- Keeps a roller cage in place sideways on a crank's eccentric.
- It sits on a 30 mm journal, between the eccentric's end face and the back of a tapered bearing cone, which are 2.8 mm apart. The cone's back is 46 mm across.
- The eccentric is 44 mm across and 2 mm off the journal's axis. Its cage ring, 49 to 57 mm across, shares that offset and rubs on the washer as it turns.
- The cage runs in a disc's 62 mm bore, which shares the offset too. The disc's face can stand up to 0.1 mm past the eccentric's end face, so the washer must stay within the bore.
- The cone's preload passes through the washer, so both faces must be parallel.
- Greased, up to 1,400 rpm.
- Six per reducer, 60,000 a year.

The cage rubs on one face while the other locates a bearing, so the washer has to be hard, flat and parallel. A flat ring is all it takes: blanked from 16MnCr5 strip in a compound die, carburised, then ground on both faces to 2.8 mm. At 60,000 a year the die is soon paid for.

The outside diameter follows from the offset. On the side where the eccentric leans out, the inside of the cage ring lies at 24.5 + 2 = 26.5 mm from the journal's axis. A 56 mm washer reaches 28 mm, so it still overlaps the cage by 1.5 mm there and covers the full ring opposite. It can't grow much: opposite, the disc's bore comes within 31 - 2 = 29 mm of the axis, which leaves 1 mm. The bore is 30.2 mm, which slides over the ground journal and stays nearly central. Both faces are the same, so it can't be fitted the wrong way round.

The model, in CadQuery:

```python
"""Crank washer."""

import cadquery as cq

JOURNAL_D = 30
WASHER_ID, WASHER_OD, WASHER_T = JOURNAL_D + 0.2, 56, 2.8

# Guides a roller cage
washer = (
    cq.Workplane("XY")
    .circle(WASHER_OD / 2)
    .circle(WASHER_ID / 2)
    .extrude(WASHER_T)
)

result = washer
```
